- Fixes one landing leg under a drone's flat belly plate.
- Datum: where the leg's axis meets the plate's underside.
- Leg: a 20 mm tube, leaning 20° outward. Its end stops 5 mm short of the datum. A 4.2 mm hole crosses it fore and aft, 36 mm down the axis.
- Plate: four M4 threads at ±8 mm across the craft and ±18.5 mm fore and aft.
- The next fitting on the leg begins 55 mm down the axis.
- Worst load: a 3 g landing with a full tank. The ground pushes up with 215 N, 163 mm outboard, and the tank's weight on the leg takes some of it back. About 28 N m remains here.
- In flight the leg also pulls downward, as the tank hangs on it.
- Mud, water, pesticide. 8,000 a year.

The landing load arrives as bending, so the tube needs length in its seat more than it needs a tight fit. The socket reaches 50 mm down the leg, just short of the next fitting, and holds about 45 mm of tube. Its wall is about 3 mm.

An M4 bolt crosses socket and tube at 36 mm. It carries the leg's pull in flight and its push in a landing, and sets the leg's height, so the bore can run right through to the plate. Bosses on both sides give the bolt's head and nut flat seats.

The flange is 4.4 mm thick at its screws and 47 mm long fore and aft. Its face is cut 20° off square to the bore, so the lean is built in.

Glass-filled nylon shrugs off mud and pesticide, and the volume repays a mould. The bore is cored undersize with draft, then drilled to 20.1 mm, because a drafted seat would let the leg rock.

CAD program (FreeCAD, mm):

```python
"""Leg socket."""

import math
import FreeCAD as App
import Part
from FreeCAD import Vector

SIDES = (1, -1)


def tan(degrees):
    return math.tan(math.radians(degrees))


def four(x, y):
    return [(x * i, y * j) for j in SIDES for i in SIDES]


LEAD_IN = 0.5
CLEAR = {3: 3.4, 4: 4.5, 5: 5.5, 6: 6.6}
LEG_SEAT = 20.1
LEG_LEAN = 20
FITTING_R, BOLT_SEAT = 13.2, 14.3
SOCKET_BOLT = 36
SOCKET_MOUTH = 50
SOCKET_T = 4.4
SOCKET_SCREWS = four(8, 18.5)


def outline(points):
    """A polygon on a plane."""
    return Part.Face(Part.makePolygon([*points, points[0]]))


def doubled(half):
    """An upper half, completed about y = 0."""
    return [*half, *((x, -y) for x, y in half[::-1] if y)]


def across(x, z, reach, d):
    """A hole right through along Y."""
    return Part.makeCylinder(d / 2, 2 * reach + 2, Vector(x, -reach - 1, z), Vector(0, 1, 0))


def bolt_boss(x, z, radius=5.5, reach=BOLT_SEAT):
    """A boss that stands out to both sides along Y."""
    top = radius - reach * tan(3)
    return [Part.makeCone(radius, top, reach, Vector(x, 0, z), Vector(0, side, 0)) for side in SIDES]


SOCKET_FACE = App.Placement(Vector(0, 0, 0), App.Rotation(Vector(0, 1, 0), LEG_LEAN))  # the face on the plate; the leg runs down z


def leg_socket_moulding():
    swell = (SOCKET_SCREWS[0][1] - 4) * tan(0.6)
    low = -SOCKET_T - swell
    end = low + 24 * tan(0.6)
    section = [(-24, end), (0, low), (24, end), (24, 2), (-24, 2)]
    plate = outline([Vector(-20, y, z) for y, z in section]).extrude(Vector(40, 0, 0))
    rim = doubled([(-13.2, 0), (-12.8, 21), (-10.5, 23.5), (10, 23.5), (13.2, 19), (13.6, 0)])
    plate = plate.common(outline([Vector(x, y, -10) for x, y in rim]).extrude(Vector(0, 0, 20)))
    plate = plate.transformed(SOCKET_FACE.toMatrix())

    tube = Part.makeCylinder(FITTING_R, SOCKET_MOUTH + 5, Vector(0, 0, 1 - SOCKET_MOUTH))
    tube_end = Part.makeCone(FITTING_R - 1, FITTING_R, 1, Vector(0, 0, -SOCKET_MOUTH))
    part = plate.multiFuse([tube, tube_end, *bolt_boss(0, -SOCKET_BOLT)]).removeSplitter()

    above = Part.makeBox(80, 80, 40, Vector(-40, -40, 0))
    return part.cut(above.transformed(SOCKET_FACE.toMatrix()))


def leg_socket_holes():
    mouth = Vector(0, 0, -SOCKET_MOUTH)
    holes = [
        Part.makeCylinder(LEG_SEAT / 2, SOCKET_MOUTH + 5, mouth),
        Part.makeCone(LEG_SEAT / 2 + LEAD_IN, LEG_SEAT / 2, LEAD_IN, mouth),
        across(0, -SOCKET_BOLT, BOLT_SEAT, 4.2),
    ]
    for x, y in SOCKET_SCREWS:
        screw = Part.makeCylinder(CLEAR[4] / 2, SOCKET_T + 2, Vector(x, y, -SOCKET_T - 1))
        holes.append(screw.transformed(SOCKET_FACE.toMatrix()))
    return holes


def make_leg_socket():
    part = leg_socket_moulding()
    for hole in leg_socket_holes():
        part = part.cut(hole)
    return part.removeSplitter()


result = make_leg_socket()
Part.show(result)
```
